Please design the driven gear on a toy car's rear axle. Its datum is the axle line, at the middle of the driving pinion's width.

The pinion has 16 teeth, module 0.5, 20°, with a tip radius of 4.65 mm, a root radius of 3.3 mm and a width of 5 mm. It sits 18.25 mm away, give or take 0.22 mm. We need 3.5:1.

The axle is 2 mm wire with 0.3 mm chamfers at its ends, 18.5 mm above the floor, and 3 mm must stay free below the gear. The deck's underside is 3.5 mm above the axle, with a slot 29.5 mm long and 4.5 mm wide for the gear. A fixed lug faces the gear 4.75 mm to the right. The axle floats 0.35 mm each way.

The child lays the gear in place up to 0.7 mm off line and pushes the axle through from the left, with at most 80 N, until the spacer on its left end meets the left lug, while the right lug backs the gear. Stall torque is 6.3 mN m. Output is 20,000 a year, run dry.

The ratio fixes 56 teeth. Because the wooden structure lets the centres wander, I give them a long addendum of 0.625 mm, so they stay in mesh when the centres open. The tip radius is 14.6 mm, which leaves 3.9 mm to the floor.

Acetal is moulded for dry running. The teeth are 2.5 mm wide, so 0.65 mm remains to the slot's sides at full float. Both faces are cored to a 1.5 mm web, which keeps the sections even so that the gear shrinks true.

The hub is 5.5 mm across and passes 0.75 mm under the deck. It reaches 4.4 mm to the right, 0.35 mm short of the lug at mid-float, so during pressing the lug stops the gear in its right place. On the left it reaches 2 mm and opens in a 0.6 mm funnel that picks up the axle's tip.

Three ribs in the 2.1 mm bore stand in to 1.92 mm and crush on the wire, at about 50 N.

CAD program (FreeCAD, mm):

```python
"""Axle gear."""

import math
import FreeCAD as App
import Part
from FreeCAD import Vector

PLY = 2.5
FRAME_Y = 24  # middle of each side frame
SIDES = (-1, 1)  # right, left
END_FLOAT = 0.7  # with both wheels pressed home
BORE_D, BORE_LEAD = 2.1, 0.3
CRUSH_RIBS, CRUSH_RIB_W, CRUSH_D = 3, 0.3, 1.92  # count, width, and the bore between their crests
CRUSH_L, CRUSH_RAMP = 3, 0.4  # length of the ribs, behind a pilot, and of the ramp up to them
MODULE, PRESSURE_ANGLE = 0.5, 20
GEAR_TEETH = 56
TOOTH_DEPTH = 2.7
GEAR_ADDENDUM = 1.25
TOOTH_THINNING = 0.07
ROOT_ROUND = 0.15
GEAR_W, GEAR_WEB, GEAR_RIM_R = 2.5, 1.5, 11.5
GEAR_HUB_D, GEAR_HUB_IN, GEAR_FILLET = 5.5, 2, 0.4  # the hub's inner end is measured from the middle of the teeth
GEAR_FUNNEL = 0.6  # the axle's tip lifts the gear from its nest
PINION_W = 5
SHAFT_L = 9.5
MOTOR_FACE_Y = -11
SHAFT_END_Y = MOTOR_FACE_Y - SHAFT_L
GEAR_Y = SHAFT_END_Y + PINION_W / 2  # the gear runs on the middle of the pinion
GEAR_HUB_OUT = FRAME_Y - PLY / 2 - END_FLOAT / 2 + GEAR_Y  # the hub meets the right lug as the left spacer meets the left one


def polar(radius, degrees):
    return Vector(radius * math.cos(math.radians(degrees)), radius * math.sin(math.radians(degrees)), 0)


def crush_ribs(bottom):
    """The crush ribs of a bore for a 2 mm shaft, with the ramp up to their crests."""
    bore, crest, ribs_top = BORE_D / 2, CRUSH_D / 2, bottom + BORE_LEAD + CRUSH_L
    # the ramp's cone runs on past the wall of the bore
    ramp = Part.makeCone(crest, 2 * bore - crest, 2 * CRUSH_RAMP, Vector(0, 0, ribs_top))
    core = Part.makeCylinder(crest, ribs_top - bottom, Vector(0, 0, bottom))
    rib = Part.makeBox(bore, CRUSH_RIB_W, ribs_top + 2 * CRUSH_RAMP - bottom, Vector(bore / 2, -CRUSH_RIB_W / 2, bottom))
    rib = rib.cut([core, ramp])
    return [rib.rotated(Vector(0, 0, 0), Vector(0, 0, 1), k * 360 / CRUSH_RIBS) for k in range(CRUSH_RIBS)]


def press_bore(bottom, top, funnel):
    """A gear's through bore; the shaft enters at the top by a funnel and a pilot, and meets the ribs on a ramp."""
    bore = BORE_D / 2
    hole = Part.makeCylinder(bore, top - bottom, Vector(0, 0, bottom)).cut(crush_ribs(bottom))
    # the chamfer at the lower mouth runs on through the ribs
    mouth = bore + BORE_LEAD
    lead_in = Part.makeCone(mouth, 0, mouth, Vector(0, 0, bottom))
    entry = bore + funnel
    funnel_cone = Part.makeCone(0, entry, entry, Vector(0, 0, top - entry))
    return hole.multiFuse([lead_in, funnel_cone]).removeSplitter()


def spur_teeth(teeth, addendum=1):
    """Involute teeth, each flank an arc through three of its points; one tooth points along x."""
    pitch, pressure = MODULE * teeth / 2, math.radians(PRESSURE_ANGLE)
    base, tip = pitch * math.cos(pressure), pitch + MODULE * addendum
    root = tip - MODULE * TOOTH_DEPTH
    thickness = MODULE * math.pi / 2 - TOOTH_THINNING
    low = root + ROOT_ROUND

    def involute(r):
        angle = math.acos(base / r)
        return math.tan(angle) - angle

    def half_angle(r):
        return math.degrees(thickness / (2 * pitch) + involute(pitch) - involute(r))

    step = 360 / teeth
    edges = []
    for k in range(teeth):
        middle = k * step
        arcs = [
            [polar(r, middle - half_angle(r)) for r in (low, pitch, tip)],
            [polar(tip, middle + way * half_angle(tip)) for way in (-1, 0, 1)],
            [polar(r, middle + half_angle(r)) for r in (tip, pitch, low)],
            [polar(low, middle + half_angle(low)), polar(root, middle + step / 2), polar(low, middle + step - half_angle(low))],
        ]
        edges += [Part.Arc(*points).toShape() for points in arcs]
    return Part.Face(Part.Wire(edges))


teeth, hub = spur_teeth(GEAR_TEETH, addendum=GEAR_ADDENDUM), GEAR_HUB_D / 2
gear = teeth.translated(Vector(0, 0, -GEAR_W / 2)).extrude(Vector(0, 0, GEAR_W))

# cored from both faces to a central web
for side in SIDES:
    gear = gear.cut(Part.makeCylinder(GEAR_RIM_R, GEAR_W, Vector(0, 0, side * GEAR_WEB / 2), Vector(0, 0, side)))

# the long end of the hub bears on the lug
gear = gear.fuse(Part.makeCylinder(hub, GEAR_HUB_OUT + GEAR_HUB_IN, Vector(0, 0, -GEAR_HUB_OUT))).removeSplitter()

# round the web into the hub and the rim
web_edges = [e for e in gear.Edges if abs(abs(e.CenterOfMass.z) - GEAR_WEB / 2) < 1e-4]
gear = gear.makeFillet(GEAR_FILLET, web_edges)

gear = gear.cut(press_bore(-GEAR_HUB_OUT, GEAR_HUB_IN, GEAR_FUNNEL)).removeSplitter()

result = gear
Part.show(result)
```
